- Joins the turning case of a robot's waist reducer to the column above it.
- Datum: waist axis; z = 0 is the reducer's flange face.
- Reducer: a 290 mm pilot stands up to z = 14. Sixteen M16 threads on radius 160, the first at 5°. A 100 mm shaft turns in the middle and passes right through.
- Column: its foot sits at z = 57, with a 224 H7 bore to centre it. Ten M12 screws come down on radius 130, at 30° steps without 0° and 90°; a 12 mm dowel at 165°.
- Stop dog: needs a slot 38 mm wide at 230°, open at the rim, and two M12 threads beside it. It brings up to 9.5 kN m in an overrun.
- Cover: a 2 mm steel ring, 298 mm inside and 366 mm outside, lies on the top face over the reducer's screws. Seven M5 screws hold it on radius 170, at 45° steps from 38.75° without 83.75°.
- Zero mark: its notch lies on the base at 90°, just outside the rim. A 4 mm gauge pin, 8 mm deep in the rim at z = 6, is lined up with it.
- Drive peaks: 4.9 kN m of turning, 7.7 kN m of tilting.
- Radial room: 225 mm.
- Yearly need: 100.

Both joints want thick, flat metal between them, so this is a solid disc of C45, 360 mm across and 57 mm thick. It is flame-cut and milled from both sides; at 100 a year that needs no pattern.

Below, a 290 H7 recess 16 mm deep takes the reducer's pilot with 2 mm to spare. Above, a 4 mm spigot centres the column. The 106 mm bore clears the turning shaft by 3 mm.

The sixteen M16 heads must lie below the column's face. They sit in pockets with 24 mm of steel under them. All pockets are 38 mm wide and open at the rim, so the one at 230° also takes the stop dog.

At 70 per cent of a 73 kN preload and a friction of 0.1, ten M12 of class 12.9 hold 10 x 73,000 x 0.07 x 0.13 = 6.6 kN m. That covers the drive's peak. In an overrun the dowel takes the other 2.9 kN m. Zinc plating protects the open rim.

CAD program (CadQuery, mm):

```python
"""Waist plate. Heights count from the underside of the robot's base: z = 198 here is the reducer's flange face, the brief's z = 0."""

import math
import cadquery as cq

LEAD = 0.5  # lead-in chamfer of every seat
EDGE_BREAK = 1
PLAY = 0.04
PITCH = {5: 0.8, 12: 1.75}
CLEARANCE = {16: 17.5}


def polar(r, degrees):
    return r * math.cos(math.radians(degrees)), r * math.sin(math.radians(degrees))


def circle_of(r, count, start=0.0):
    return [polar(r, start + 360 * k / count) for k in range(count)]


STOP_ANGLE = 50  # of the lever on the base; the dog lies opposite it on the waist plate
DOG_JOINT, DOG_SCREWS = 178, [(s * 33, 233) for s in (1, -1)]
J1_PILOT = 290
J1_FLANGE = 198
J1_TOP = 212
WAIST_D, WAIST_BORE, WAIST_TOP, WAIST_SPIGOT = 360, 106, 255, 224
WAIST_POCKET, WAIST_POCKET_FLOOR, WAIST_POCKET_START = 38, 222, 146
TURRET_DOWEL_AT, TURRET_DOWEL = polar(130, 165), 12
J1_CASE_SCREWS = circle_of(160, 16, 5)
BOLT_COVER_SCREWS = [p for k, p in enumerate(circle_of(170, 8, -51.25)) if k != 3]
TURRET_SCREWS = [p for k, p in enumerate(circle_of(130, 12)) if k not in (0, 3)]
GAUGE_PIN = (4, 8)  # the hole for the pin that is lined up with the notch of the base's zero mark: across, deep


def drilled(*wall):
    """A round cutter down from the origin, from (radius, depth) points, with a 140 degree drill point."""
    r, depth = wall[-1]
    tip = depth + r / math.tan(math.radians(70))
    profile = [(0, 0), *((x, -h) for x, h in wall), (0, -tip)]
    return cq.Workplane("XZ").polyline(profile).close().revolve(360, (0, 0, 0), (0, 1, 0))


def reamed(d, depth):
    return drilled((d / 2, 0), (d / 2, depth))


def tapped(size, thread):
    pitch = PITCH[size]
    core = (size - pitch) / 2
    return drilled((size / 2, 0), (size / 2, thread), (core, thread), (core, thread + 2 * pitch))


def placed(tool, points, h):
    """Copies of a cutter at points on the level h."""
    return (
        cq.Workplane("XY", origin=(0, 0, h))
        .pushPoints(points)
        .eachpoint(lambda loc: tool.val().moved(loc), useLocalCoordinates=True)
    )


# turned body with the reducer's pilot below and the turret's spigot on top
bottom, top = J1_FLANGE, WAIST_TOP + 4
spigot = (WAIST_SPIGOT - PLAY) / 2
plate = (
    cq.Workplane("XZ")
    .polyline([
        (WAIST_BORE / 2, J1_TOP + 2),
        (J1_PILOT / 2, J1_TOP + 2),
        (J1_PILOT / 2, bottom + LEAD),
        (J1_PILOT / 2 + LEAD, bottom),
        (WAIST_D / 2 - EDGE_BREAK, bottom),
        (WAIST_D / 2, bottom + EDGE_BREAK),
        (WAIST_D / 2, WAIST_TOP),
        (spigot, WAIST_TOP),
        (spigot, top),
        (WAIST_BORE / 2, top),
    ])
    .close()
    .revolve(360, (0, 0, 0), (0, 1, 0))
)

# pockets for the heads of the case screws, open to the rim
pocket = (
    cq.Workplane("XY")
    .box(WAIST_D / 2 + 14 - WAIST_POCKET_START, WAIST_POCKET, WAIST_TOP - WAIST_POCKET_FLOOR, centered=(False, True, False))
    .edges("|Z")
    .fillet(9)
    .translate((WAIST_POCKET_START, 0, WAIST_POCKET_FLOOR))
)
for k in range(16):
    plate = plate.cut(pocket.rotate((0, 0, 0), (0, 0, 1), 5 + 360 * k / 16))

case_holes = (
    cq.Workplane("XY", origin=(0, 0, bottom))
    .pushPoints(J1_CASE_SCREWS)
    .circle(CLEARANCE[16] / 2)
    .extrude(WAIST_POCKET_FLOOR - bottom)
)
plate = plate.cut(case_holes)

# threads and dowel hole in the top face
plate = (
    plate
    .cut(placed(tapped(12, 25.5), TURRET_SCREWS, WAIST_TOP))
    .cut(placed(tapped(5, 11.6), BOLT_COVER_SCREWS, WAIST_TOP))
    .cut(placed(reamed(TURRET_DOWEL, 20), [TURRET_DOWEL_AT], WAIST_TOP))
)

# threads for the dog, in the rim
dog_tap = tapped(12, 26.5).rotate((0, 0, 0), (0, 1, 0), 90)
for y, z in DOG_SCREWS:
    plate = plate.cut(dog_tap.translate((DOG_JOINT, y, z)).rotate((0, 0, 0), (0, 0, 1), STOP_ANGLE + 180))

gauge_hole = (
    reamed(GAUGE_PIN[0], GAUGE_PIN[1] + 2)
    .rotate((0, 0, 0), (1, 0, 0), -90)
    .translate((0, WAIST_D / 2 + 2, bottom + 6))
)
plate = plate.cut(gauge_hole)

result = plate
```
